A toy rover can run on a small salt-water cell, and this sheet lies between the cell's two plates.

- Below it: a carbon air electrode, 18 × 18 mm. Above it: a magnesium plate, 18 × 18 mm.
- All three lie loose in a well 18.2 mm wide. A spring contact presses on the magnesium from above.
- It must keep the plates apart over their whole face, soak up at least 0.2 ml of salt water from a dropper, and hold it when the rover tilts.
- Current of up to 32 mA passes through the water in it, so the path should be short.
- It is rinsed and used again, and may be replaced.
- 100,000 a year.

The sheet has to be a sponge and a spacer at once. Felt does both: its fibres keep the plates apart under the contact's light pressure, and the spaces between them hold the water by capillarity when the rover tilts.

It is cut 18 mm square, the same as the plates, so that no bare edges face each other, and it drops into the 18.2 mm well.

Thickness is the one real choice. A thicker felt holds more water but lengthens the current's path. At 1 mm the volume is 18 × 18 × 1 = 324 mm³. If about four fifths of that is open, it takes 0.26 ml, which is enough. A plain square needs only a steel-rule die, and a spare costs next to nothing.

CAD program (CadQuery, mm):

```python
"""Separator."""

import cadquery as cq

PLATE = 18
FELT = 1


def make_plate(thick):
    return cq.Workplane("XY").rect(PLATE, PLATE).extrude(thick)


def make_separator():
    return make_plate(FELT)


result = make_separator()
```
